A toy quadcopter stands on four of these, one under each rotor. Measured from the floor and from the rotor's axis, with x outward along the arm, the housing above has its underside at 51 mm and its top at 60 mm. Two openings pass right through it at x = −5, y = ±18.8 mm, each 6.5 × 2.4 mm at the bottom and slightly tapered. Between them the gear's hub and shaft reach down to 46 mm and must stay free. A normal landing puts 8 N up on the foot and the worst drop 24 N. The owner has to be able to take it off without tools, both to replace it and to reach the gear. Make 240,000 a year.

Two fixing points 38 mm apart, with a shaft between them, suggest a loop: two legs joined by a U-shaped sole. Glass-filled nylon takes the drop without heavy sections.

The legs are 2.4 mm thick and 6 to 8 mm wide, and close in from ±18.8 mm at the top to ±11.8 mm at the floor. Each carries 12 N in the drop, so the offset bends its top by 12 × 7 = 84 N mm, about 16 MPa where it enters the housing. The sole is 2.6 mm thick and thins toward its tip.

Each leg ends in a tenon. Its thick root, 3 mm tall, fills the opening and takes side loads. Above it a finger 0.85 mm thick has a 0.45 mm barb, which spans the 0.1 mm gap in the opening and hooks outward over the housing by 0.35 mm, and pinching it inward frees the foot. The hook carries only the foot's weight in flight, but how hard a snag it holds needs a pull test. Everything draws along the arm, so the mould stays simple.

The model, in CadQuery:

```python
"""Foot."""

import math
import cadquery as cq

GUARD_BOTTOM = 51
GUARD_TOP = 60
TENON_X = -5
TENON_V = 18.8
TENON_L = 6.4
TENON_T = 2.2
TENON_ROOT = 3
FINGER_T, BARB, BARB_PLAY, BARB_H = 0.85, 0.45, 0.15, 1.4       # each tenon ends in a snap finger
LEG = ((1, -4, 2, 11.8), (10, -7.3, -1.5, 11.8), (20, -9.8, -3.8, 12.5), (30, -10.8, -4.2, 14.3), (41, -10.4, -3, 16.8), (GUARD_BOTTOM, -9.2, -0.8, TENON_V))
LEG_T, SOLE_T, SOLE_TIP, SOLE_W = 2.4, 2.6, 13.8, 4.6


def tan(degrees):
    return math.tan(math.radians(degrees))


def tenon(side):
    """A thick root, and a finger whose barb hooks outward over the guard; pressed inward, it lets the foot go."""
    hook, lean = GUARD_TOP + BARB_PLAY, (GUARD_TOP - GUARD_BOTTOM) * tan(0.6)
    inner, outer, root = TENON_V - TENON_T / 2, TENON_V + TENON_T / 2, GUARD_BOTTOM + TENON_ROOT
    back = outer - lean - FINGER_T

    def section(end):
        thin, x = 0.035 * end, lambda z: TENON_X + end * (TENON_L / 2 - (z - GUARD_BOTTOM) * tan(0.6))
        inside = [(back, hook + BARB_H), (back, root + 0.4), (inner + 0.3, root), (inner + 0.05, root - 0.4), (inner, GUARD_BOTTOM)]
        outside = [(outer, GUARD_BOTTOM), (outer - lean, hook), (outer - lean + BARB, hook), (outer - lean + BARB, hook + 0.3), (outer - lean - 0.2, hook + BARB_H)]
        points = [*((x(z), side * (v + thin), z) for v, z in inside), *((x(z), side * (v - thin), z) for v, z in outside)]
        return cq.Wire.makePolygon([cq.Vector(*p) for p in points], close=True)

    return cq.Solid.makeLoft([section(-1), section(1)], True)


def leg_section(side, z, x0, x1, v):
    thick, thin = LEG_T / 2, LEG_T / 2 - 0.15
    points = [(x0, side * v - thick), (x1, side * v - thin), (x1, side * v + thin), (x0, side * v + thick)]
    return cq.Wire.makePolygon([cq.Vector(x, y, z) for x, y in points], close=True)


def sole_outline(inset, heel):
    """The sole's U, so much inside its outer edge, closed across its heel."""
    half, tip = LEG[0][3] + LEG_T / 2 + 0.2 - inset, SOLE_TIP - 1.4 * inset
    nose = [(tip - 10, half - 0.15), (tip - 1, half - 0.4), (tip + 1.45, 0.55 * half)]
    return (
        cq.Workplane("XY")
        .bezier([*nose, *((x, -y) for x, y in nose[::-1])])
        .lineTo(heel, -half)
        .lineTo(heel, half)
        .close()
    )


def sole_wedge():
    """The sole thins toward its tip."""
    heel = LEG[0][1] - 0.3
    return (
        cq.Workplane("XZ", origin=(0, 20, 0))
        .polyline([(heel, 0), (SOLE_TIP + 1, 0.25), (SOLE_TIP + 1, SOLE_T - 0.5), (heel, SOLE_T)])
        .close()
        .extrude(40)
    )


heel = LEG[0][1]
foot = (
    sole_outline(0, heel - 1).extrude(SOLE_T)
    .cut(sole_outline(SOLE_W - 1.4, heel - 2).extrude(SOLE_T))
    .intersect(sole_wedge(), clean=True)
)
for side in (1, -1):
    leg = cq.Solid.makeLoft([leg_section(side, *row) for row in LEG])
    foot = foot.union(cq.Workplane(obj=leg)).union(cq.Workplane(obj=tenon(side)))

result = foot
```
